The lidar of a survey drone hangs from this plate, which also closes the sensor pod from below. Its angle to the pod's cameras must repeat after every removal. Datum: centre of the lidar's seat, x forward, z up, angles from x.
- Lidar, below: 87 mm across, 0.45 kg, 16 W. M3 screws go down into it at radius 28, at 22.5° and every 90° from there. Two 2 mm pins, 6 mm long, stand 2.5 mm into it at radius 28, at 67.5° and 247.5°.
- Pod shell, above: rim at z 7, 87 mm outside, 83.8 mm inside, with a key at 180° that tapers from 4 mm wide at z 8 to 3.2 mm at its tip, z 4.5, and reaches in to about radius 40. M3 screws come down at radius 29, at 45° and every 90°.
- Circuit board, on 9 mm spacers from z 7: M3 at radius 26.9, at 0° and every 90°.

Landings reach 12 g. Water may creep in. 50 a year.

Repeatable angle and 16 W of heat both point to metal, so I mill the plate from aluminium 6061 and anodise it. Spigot, key notch, threads and the pins' pilot holes are cut in one set-up, which keeps them true to each other.

All the screws and pins lie between radius 26.9 and 29. One solid ring, from radius 22 to 33 and 7 mm thick, holds them, with full-depth M3 threads for shell and board. The load is small: 0.45 × 12 × 9.81 = 53 N over four screws. So the centre is open, which saves 29 g, and outside the ring the floor is only 2.5 mm thick.

The outer rim carries an 83.4 mm spigot, 2 mm high, that centres the shell with 0.2 mm a side. A 4 mm notch takes the key. It is cut down to the floor, so it also drains the groove.

The pins sit 3.5 mm deep in 2.02 mm bores with retaining compound. A 1 mm deep channel drains the lidar's back.

The model, in CadQuery:

```python
"""Lidar plate."""

import math
import cadquery as cq


def polar(radius, angle):
    return radius * math.cos(math.radians(angle)), radius * math.sin(math.radians(angle))


M3 = 3
M3_CLEAR = 3.4
CORNERS = (45, 135, 225, 315)  # front left, rear left, rear right, front right
POD_BOARD_HOLES = 38
POD_D = 87
POD_H = 68
POD_SEAM = 7
PLATE_FLOOR, PLATE_RING, PLATE_RIM, PLATE_SPIGOT, PLATE_SPIGOT_H = 2.5, (44, 66), 80, 83.4, 2
PLATE_SCREWS, PLATE_NOTCH, PLATE_DRAIN = [polar(29, a) for a in CORNERS], 4, 1
LIDAR_HEADING = -22.5
LIDAR_PCD = 56
LIDAR_PIN_BORE = 2.02
LIDAR_PIN_PILOT = 1.8
LIDAR_PIN_SEAT = 3.5
LIDAR_SCREWS = [polar(LIDAR_PCD / 2, a + LIDAR_HEADING) for a in CORNERS]
LIDAR_PINS = [polar(LIDAR_PCD / 2, a + LIDAR_HEADING) for a in (90, 270)]
POD_BOARD_SCREWS = [polar(POD_BOARD_HOLES / math.sqrt(2), a + 45) for a in CORNERS]


def rods(places, d, height):
    """Cylinders along z, up from z = 0, at each place."""
    return cq.Workplane("XY").pushPoints(places).circle(d / 2).extrude(height)


plate = (
    cq.Workplane("XZ")
    .polyline([
        (PLATE_RING[0] / 2, 0),
        (POD_D / 2, 0),
        (POD_D / 2, POD_SEAM),
        (PLATE_SPIGOT / 2, POD_SEAM),
        (PLATE_SPIGOT / 2, POD_SEAM + PLATE_SPIGOT_H),
        (PLATE_RIM / 2, POD_SEAM + PLATE_SPIGOT_H),
        (PLATE_RIM / 2, PLATE_FLOOR),
        (PLATE_RING[1] / 2, PLATE_FLOOR),
        (PLATE_RING[1] / 2, POD_SEAM),
        (PLATE_RING[0] / 2, POD_SEAM),
    ])
    .close()
    .revolve(360, (0, 0, 0), (0, 1, 0))
)

for places, d in ((PLATE_SCREWS + POD_BOARD_SCREWS, M3), (LIDAR_SCREWS, M3_CLEAR), (LIDAR_PINS, LIDAR_PIN_PILOT)):
    plate = plate.cut(rods(places, d, POD_SEAM))
plate = plate.cut(rods(LIDAR_PINS, LIDAR_PIN_BORE, LIDAR_PIN_SEAT))

# takes the shell's key, and drains the groove
notch = (
    cq.Workplane("XY")
    .box(POD_D + 2 - PLATE_RIM / 2, PLATE_NOTCH, POD_H - PLATE_FLOOR, centered=(False, True, False))
    .translate((-POD_D, 0, PLATE_FLOOR))
)

# drains the lidar's back
drain = (
    cq.Workplane("XY")
    .box(POD_D, PLATE_NOTCH, PLATE_DRAIN, centered=(False, True, False))
    .translate((-POD_D, 0, 0))
    .rotate((0, 0, 0), (0, 0, 1), LIDAR_HEADING)
)

result = plate.cut(notch).cut(drain)
```
